We need the underside of a walking toy dinosaur, 100,000 a year. It closes the torso and holds the cells, speaker and power switch. Measure x backwards and depth down from the torso's flat lower edge. That edge runs from x -46 to 101, with a half width of 13 mm in front, 28.3 from -20 to 60, and 19.2 behind. The torso has 2.1 mm pilots at x -35.5, y ±20.3 and x 78, y ±21.5.

Three AA cells lie lengthwise between x 2 and 58, 14.8 mm apart, axes 21.2 deep. Their contacts are 0.5 mm plates, 10 or 24.8 mm wide, with 3.6 mm tabs to bend over. The door is 1.6 mm thick, seats 28.9 deep, has a 10 mm tongue in front and a captive M2.5 x 10 screw at x 64.5. The speaker (28 x 5 mm) sits at x -20, its face 19 deep, under a gearbox that reaches 11 deep. The switch, ears 15 mm apart, sits at x 79 with its plate 15 deep; its lever reaches 11 mm down from the plate and moves 3 mm across the toy. The tail turns here on a 4.4 mm peg at x 93, shoulder 13.8 deep, and may pull with 45 N.

This is one tub with many seats, so I mould it in ABS with 1.8 mm walls, 1.6 mm in the roof over the cells. The cell bay is one wide trough pressed up from below, rounded 7.4 mm at both sides, so the cells stay out of the toy's inside and the cavity can form it.

Each contact drops into a slot and its tab goes through the roof to be bent over. The bay's end wall stands 0.7 mm in front of the plates. A plus pole with its 1 mm pip reaches the contact, while the flat end of a reversed cell does not.

The door's tongue hooks under a lip in front. Behind, a boss takes a brass insert, 3.5 x 4 mm, because a door screw that is opened often would wear out a thread in ABS. The hole for the insert is 3.2 mm, and the insert is pressed in hot from the inside, so that the ABS flows into its knurl. In a hole of 3.5 mm the knurl would have nothing to bite: the insert could turn with the screw, or be pushed up into the toy, and then the door wouldn't shut. The speaker lies in a ring over 19 holes of 2.4 mm. The tail's peg gets a 4.7 mm bush with its own wall. Four sunk wells take the screws up into the torso, and the long inside corners of the bay are rounded 0.9 mm.

The part in FreeCAD (millimetres):

```python
"""Belly."""

import math
import FreeCAD as App
import Part
from FreeCAD import Vector

WALL = 1.8  # torso, belly and head
DRAFT = 1
SLIGHT = 0.6
PLAY = 0.25  # on the diameter of a moulded pivot
BIG, SMALL = 2.6, 2.2  # pan-head tapping screws
SCREW_LENGTH = {BIG: 8, SMALL: 6.5}
SCREW_HEAD = {BIG: (4.9, 2.15), SMALL: (4.2, 1.8)}
PILOT = {BIG: 2.1, SMALL: 1.75}
BOSS = {BIG: 5.4, SMALL: 4.6}
SEAT = 1.6  # plastic under a screw's head
SEAM_Z = 68
BELLY_ROWS = [(-46, 13, 9), (-42, 21.5, 17), (-34, 27.5, 24), (-20, 28.3, 29), (0, 28.3, 30.5), (20, 28.3, 30.5), (40, 28.3, 30.5), (60, 28.3, 29.5), (75, 27, 25), (88, 22.7, 21), (101, 19.2, 18)]  # x, half width, depth
BELLY_SCREWS = [(-35.5, 20.3), (78, 21.5)]  # and their mirror images
CELL_PITCH = 14.8
CELL_Z = 46.8
BAY_X, DOOR_Z, DOOR_T, DOOR_SCREW, DOOR_TONGUE = (2, 58), 39.1, 1.6, 64.5, 10
DOOR_THREAD = 2.5
DOOR_SCREW_LENGTH = 10
INSERT = (3.5, 4)  # diameter and length
INSERT_HOLE = 3.2  # the insert is pressed in hot, and its knurl bites
INSERT_Z = DOOR_Z - DOOR_T + DOOR_SCREW_LENGTH
CONTACT_T = 0.5
CONTACT_W = 10
TAB_W = 3.6
CONTACT_LIP = 0.7  # less than the 1 mm pip of IEC LR6, so a plus pole reaches its contact and a minus pole doesn't
SPEAKER_AT = (-20, 0, 49)
SPEAKER_D = 28
SWITCH_AT = (79, 0, 53)
SWITCH_EARS = 15
TAIL_X = 93
TAIL_PEG_D = 4.4
TAIL_PEG_Z = (51.5, 54.2, 83.6, 86.5)


def step_along(point, angle, distance):
    return point[0] + distance * math.cos(math.radians(angle)), point[1] + distance * math.sin(math.radians(angle))


LEFT, RIGHT = -1, 1


def direction(a, b):
    return math.degrees(math.atan2(b[1] - a[1], b[0] - a[0]))


def peg(at, z0, z1, d, draft=SLIGHT, seam=16.7):
    """A round post of diameter d at z0 that narrows toward z1, or widens if draft is negative. Its seam is at the angle seam."""
    height = abs(z1 - z0)
    if draft:
        near, far = d / 2, d / 2 - height * math.tan(math.radians(draft))
        post = Part.makeCone(near, far, height) if z1 > z0 else Part.makeCone(far, near, height)
    else:
        post = Part.makeCylinder(d / 2, height)
    post.Placement = App.Placement(Vector(at[0], at[1], min(z0, z1)), App.Rotation(Vector(0, 0, 1), seam))
    return post


def belt(circles, z=0.0, grow=0.0):
    """The outline that runs anticlockwise round circles (x, y, r)."""
    on = lambda circle, angle: Vector(*step_along(circle, angle, circle[2] + grow), z)
    pairs, edges = list(zip(circles, circles[1:] + circles[:1])), []
    normals = [direction(a, b) - math.degrees(math.acos((a[2] - b[2]) / math.dist(a[:2], b[:2]))) for a, b in pairs]
    for k, (a, b) in enumerate(pairs):
        arc = (normals[k] - normals[k - 1]) % 360
        edges.append(Part.Arc(*(on(a, normals[k - 1] + arc * t) for t in (0, 0.5, 1))).toShape())
        edges.append(Part.LineSegment(on(a, normals[k]), on(b, normals[k])).toShape())
    return Part.Wire(edges)


def oblong(x0, x1, y0, y1, r=0.5):
    return [(x0 + r, y0 + r, r), (x1 - r, y0 + r, r), (x1 - r, y1 - r, r), (x0 + r, y1 - r, r)]


def moved(circles, to):
    return [(x + to[0], y + to[1], r) for x, y, r in circles]


def block(circles, z0, z1, grow=0.0, draft=DRAFT):
    """A drafted extrusion of a belt from z0 up to z1."""
    if draft:
        return Part.makeLoft([belt(circles, z0, grow), belt(circles, z1, grow - (z1 - z0) * math.tan(math.radians(draft)))], True, True)
    return Part.Face(belt(circles, z0, grow)).extrude(Vector(0, 0, z1 - z0))


def brick(x0, x1, y0, y1, z0, z1):
    return Part.makeBox(x1 - x0, y1 - y0, z1 - z0, Vector(x0, y0, z0))


def hewn(solid, facets):
    """The solid cut back to facets, each a point and an outward normal."""
    for point, normal in facets:
        waste = Part.makeBox(400, 400, 200, Vector(-200, -200, 0))
        waste.Placement = App.Placement(Vector(*point), App.Rotation(Vector(0, 0, 1), Vector(*normal)))
        solid = solid.cut(waste)
    return solid


def foot_of(inset):
    """A shell's outside stands on its parting; its room reaches through it."""
    return -1.0 if inset > 0 else 0.0


def spline(points, start, end):
    """The cubic spline through points at the parameters 0, 1, 2..., with these derivatives at its ends."""
    last = len(points) - 1
    second, second_last = points[0] + start / 3, points[-1] - end / 3
    diagonal = [3.5] + [4.0] * (last - 3) + [3.5]
    poles = [p * 6 for p in points[1:-1]]
    poles[0] = poles[0] - second * 1.5
    poles[-1] = poles[-1] - second_last * 1.5
    for k in range(1, last - 1):
        poles[k] = poles[k] - poles[k - 1] / diagonal[k - 1]
        diagonal[k] -= 1 / diagonal[k - 1]
    poles[-1] = poles[-1] / diagonal[-1]
    for k in range(last - 3, -1, -1):
        poles[k] = (poles[k] - poles[k + 1]) / diagonal[k]
    curve = Part.BSplineCurve()
    curve.buildFromPolesMultsKnots([points[0], second, *poles, second_last, points[-1]], [4] + [1] * (last - 1) + [4], [float(k) for k in range(last + 1)], False, 3)
    return curve


def arch(x, y0, y1, top, n, foot, slope):
    """A section across X from y0 to y1, standing on foot. n is its fullness: 2 an ellipse, 4 nearly square."""
    y, half, high = (y0 + y1) / 2, (y1 - y0) / 2, top - foot
    lean, turns = min(slope * high, 0.6 * half), [k * math.pi / 400 for k in range(401)]
    rise = [abs(math.sin(t)) ** (2 / n) if 0 < k < 400 else 0 for k, t in enumerate(turns)]
    fine = [(y + (half - lean * r) * math.copysign(abs(math.cos(t)) ** (2 / n), math.cos(t)), foot + high * r) for t, r in zip(turns, rise)]
    run = [0]
    for a, b in zip(fine, fine[1:]):
        run.append(run[-1] + math.dist(a, b))
    points = [Vector(x, *fine[0])]
    for k in range(1, 12):
        s = run[-1] * k / 12
        i = max(j for j, r in enumerate(run) if r <= s)
        points.append(Vector(x, *(a + (b - a) * (s - run[i]) / (run[i + 1] - run[i]) for a, b in zip(fine[i], fine[i + 1]))))
    points.append(Vector(x, *fine[-1]))
    ways = [Vector(0, -lean, way * high).normalize() * (run[-1] / 12) for way in (1, -1)]
    return Part.Wire([spline(points, *ways).toShape(), Part.LineSegment(Vector(x, y0, foot), Vector(x, y1, foot)).toShape()])


def even(rows, count=26):
    """Rows at steps that shorten toward the ends, on curves that pass through the given ones and never overshoot them."""
    steps = [math.hypot(b[0] - a[0], max(abs(v - u) for u, v in zip(a[1:4], b[1:4]))) for a, b in zip(rows, rows[1:])]
    rates = [[(v - u) / h for u, v in zip(a, b)] for a, b, h in zip(rows, rows[1:], steps)]
    slopes, out = [rates[0], *([2 * p * q / (p + q) if p * q > 0 else 0 for p, q in zip(a, b)] for a, b in zip(rates, rates[1:])), rates[-1]], []
    for i in range(count):
        s, k = sum(steps) * (i / (count - 1) - 0.08 * math.sin(2 * math.pi * i / (count - 1))), 0
        while k < len(steps) - 1 and s > steps[k]:
            s, k = s - steps[k], k + 1
        t, h = s / steps[k], steps[k]
        out.append([(1 + 2 * t) * (1 - t) ** 2 * a + t * (1 - t) ** 2 * h * p + t * t * (3 - 2 * t) * b + t * t * (t - 1) * h * q for a, b, p, q in zip(rows[k], rows[k + 1], slopes[k], slopes[k + 1])])
    return out


def body(rows, inset=0.0):
    """Half of a smooth solid on +Z, lofted through rows (x, y0, y1, top, n), or the room inset in it.
    It starts with a square wall and has an open end, which the room runs past."""
    slope = lambda k, i: (rows[min(k + 1, len(rows) - 1)][i] - rows[max(k - 1, 0)][i]) / (rows[min(k + 1, len(rows) - 1)][0] - rows[max(k - 1, 0)][0])
    laid = [(r[0], *(r[i] + inset * math.hypot(1, slope(k, i)) * (1 if i == 1 else -1) for i in (1, 2, 3)), r[4]) for k, r in enumerate(rows)]
    for k in (0, -1):
        laid[k] = (laid[k][0] + inset, *laid[k][1:])
    laid, foot = even(laid), foot_of(inset)
    near = [(laid[max(k - 1, 0)], laid[min(k + 1, len(laid) - 1)]) for k in range(len(laid))]
    steep = [min(math.hypot(1, max(abs(b[1] - a[1]), abs(b[2] - a[2])) / (b[0] - a[0])), 4) for a, b in near]
    leans = [DRAFT * math.cos(math.pi * k / (len(laid) - 1)) for k in range(len(laid))]  # so that the end walls have draft
    wires = []
    for r, s, lean in zip(laid, steep, leans):
        wire = arch(0, *r[1:], foot - 0.4, math.tan(math.radians(1.5)) * s)
        wire.Placement = App.Placement(Vector(r[0], 0, 0), App.Rotation(Vector(0, 1, 0), lean))
        wires.append(wire)
    return hewn(Part.makeLoft(wires, True, False, False, 8), [((rows[0][0], 0, foot), (0, 0, -1))])


def well_d(size):
    return SCREW_HEAD[size][0] + 0.5


def pilot(at, size, face=0.0):
    return peg(at, face - 7, face + SCREW_LENGTH[size] + 0.5, PILOT[size] + 0.2, SLIGHT)


def nut_boss(at, size, z0=-2, z1=45):
    """The tube that a tapping screw bites into; it is taken out of a shell's room."""
    return peg(at, z0, z1, BOSS[size], -SLIGHT).cut(pilot(at, size, max(z0, 0)))


def well_boss(at, size, z0=-2, z1=45):
    """The post round a screw's well. Its seam is buried in the nearest corner of the shell."""
    seam = math.degrees(math.atan2(math.copysign(1, at[1]), math.copysign(1, at[0])))
    return peg(at, z0, z1, well_d(size) + 2.7, -SLIGHT, seam)


def well(at, size, face):
    """The counterbore and the hole of a screw whose boss meets its nut at the height face."""
    return [peg(at, face + SEAT, face + 50, well_d(size), -SLIGHT), peg(at, face - 3, face + SEAT + 1, size + 0.3, 0)]


def roots(room, *walls):
    """The edges along which these walls meet each other and the curved vault of a room."""
    vault = [edge for face in room.Faces if isinstance(face.Surface, Part.BSplineSurface) for edge in face.Edges]
    found = []
    for edge in room.Edges:
        middle = edge.valueAt(edge.getParameterByLength(edge.Length / 2))
        if middle.z > 0:
            meets = sum(wall.distToShape(Part.Vertex(middle))[0] < 0.01 for wall in walls)
            if any(edge.isSame(other) for other in vault) + meets > 1:
                found.append(edge)
    return found


def depth(z):
    """The belly is drawn upside down from its rim."""
    return SEAM_Z - z


def bay(grow, length):
    """The cell bay's trough, or the wall round it."""
    r, x0, x1 = CELL_PITCH / 2 + grow, BAY_X[0] - length, BAY_X[1] + length
    section = [(-CELL_PITCH, depth(CELL_Z), r), (CELL_PITCH, depth(CELL_Z), r), (CELL_PITCH + 0.5, 45, r), (-CELL_PITCH - 0.5, 45, r)]
    trough = block(section, x0 - 2, x1 + 2, draft=0)
    trough.Placement = App.Placement(Vector(0, 0, 0), App.Rotation(Vector(1, 1, 1), 120))  # x to Y, y to Z, z to X
    return hewn(trough, [((x0, 0, depth(CELL_Z)), (-1, 0, -0.01)), ((x1, 0, depth(CELL_Z)), (1, 0, -0.01))])


HOOK_X = BAY_X[0] - WALL - 0.2  # the edge of the lip over the door's tongue
DOOR_OUTLINE = [(BAY_X[0] + 1, -21.3, 2), (BAY_X[1] + 1, -21.3, 2), (DOOR_SCREW, 0, 4.5), (BAY_X[1] + 1, 21.3, 2), (BAY_X[0] + 1, 21.3, 2)]
BELLY_HOLES = [(x, side * y) for x, y in BELLY_SCREWS for side in (LEFT, RIGHT)]


def belly_skin(inset):
    skin = body([(x, -half, half, deep, 3) for x, half, deep in BELLY_ROWS], inset)
    if inset:
        skin = skin.cut(bay(inset - 0.2, inset))
        return skin.cut(block(moved(DOOR_OUTLINE, (3, 0)), depth(DOOR_Z) - inset, 40, 0.1, 0))
    return skin.fuse([
        block(oblong(BAY_X[0] - 2.8, BAY_X[1] + 2.8, -24.6, 24.6, 3), 17, depth(DOOR_Z), draft=2),
        peg((DOOR_SCREW, 0), depth(DOOR_Z), depth(DOOR_Z) - 4, 2 * INSERT[0] + 0.5, -2, 170),
        block(oblong(HOOK_X - 4.4, HOOK_X, -DOOR_TONGUE / 2 - 2, DOOR_TONGUE / 2 + 2), depth(DOOR_Z), depth(DOOR_Z) + DOOR_T + 1.4),
    ]).removeSplitter()


CONTACTS = [(0, -CELL_PITCH, False), (0, CELL_PITCH / 2, True), (1, -CELL_PITCH / 2, True), (1, CELL_PITCH, False)]  # end of the bay, y, whether it bridges two cells


def belly_pockets():
    """What the cavity forms in the underside: the bay with its contact slots, the door's bed and the slot for its tongue."""
    top = depth(CELL_Z) - CONTACT_W / 2
    bed = block(moved(DOOR_OUTLINE, (3, 0)), depth(DOOR_Z), 40, 0.3, -1).fuse(block(DOOR_OUTLINE, depth(DOOR_Z), 40, 0.2, -1.5)).removeSplitter()
    pockets = [bay(0, -CONTACT_T - CONTACT_LIP), bed]
    for end, y, bridge in CONTACTS:
        x, half, y = BAY_X[end] - CONTACT_T * end, (CONTACT_W + CELL_PITCH * bridge) / 2, -y
        slot = lambda x0, x1, half, z0, z1: block(oblong(x0, x1, y - half, y + half, 0.1), z0, z1, 0.05, -SLIGHT)
        pockets += [slot(x, x + CONTACT_T, half, top - 0.05, 40), slot(x + 0.2 - 2.4 * end, x + 2.7 - 2.4 * end, half - 1.2, top - 0.05, 40)]
        pockets.append(slot(x, x + CONTACT_T, TAB_W / 2, 8, top + 1))
    return [*pockets, brick(HOOK_X, BAY_X[0] + 3, -DOOR_TONGUE / 2 - 0.3, DOOR_TONGUE / 2 + 0.3, depth(DOOR_Z), 40)]


def door_hook():
    """The window under which the door's tongue hooks."""
    return block(oblong(HOOK_X - 2.6, HOOK_X + 0.02, -DOOR_TONGUE / 2 - 0.3, DOOR_TONGUE / 2 + 0.3, 0.1), depth(DOOR_Z) - 1, depth(DOOR_Z) + DOOR_T + 0.1, draft=0)


rim, switch, bush = depth(SPEAKER_AT[2]), depth(SWITCH_AT[2]), depth(TAIL_PEG_Z[1]) + 0.1
cradle = peg(SPEAKER_AT, rim - 2, 35, SPEAKER_D + 3, -SLIGHT).cut(peg(SPEAKER_AT, rim, 0, SPEAKER_D + 0.2, -SLIGHT)).cut(peg(SPEAKER_AT, 0, 36, SPEAKER_D - 3))
bosses = [cradle, *(well_boss(p, BIG) for p in BELLY_HOLES), peg((DOOR_SCREW, 0), depth(INSERT_Z), 35, 2 * INSERT[0], -SLIGHT),
          peg((TAIL_X, 0), bush, 30, TAIL_PEG_D + 3.2, -SLIGHT).cut(peg((TAIL_X, 0), bush, 30, TAIL_PEG_D + PLAY + 0.05)),
          *(nut_boss((SWITCH_AT[0], side * SWITCH_EARS / 2), SMALL, switch) for side in (LEFT, RIGHT))]
grille = [peg(step_along(SPEAKER_AT, 360 * k / count, r), rim + 0.5, 40, 2.4, 0) for r, count in ((0, 1), (4.6, 6), (9.2, 12)) for k in range(count)]
cuts = [*grille, *(cut for p in BELLY_HOLES for cut in well(p, BIG, 0)), *belly_pockets(), peg((DOOR_SCREW, 0), depth(INSERT_Z), 35, DOOR_THREAD + 0.2, -SLIGHT), peg((DOOR_SCREW, 0), 15, depth(INSERT_Z) + INSERT[1], INSERT_HOLE, 0),
        door_hook(), block(oblong(SWITCH_AT[0] - 2, SWITCH_AT[0] + 2, -3.4, 3.4), switch + 2, 35, draft=0)]

# A skin less its room. The roots of the bay's wall and of the cradle are rounded.
room = belly_skin(WALL).cut(bosses)
room = room.makeFillet(WALL / 2, roots(room, bay(WALL - 0.2, WALL), cradle))

result = belly_skin(0).cut(room).cut(cuts).removeSplitter()
Part.show(result)
```
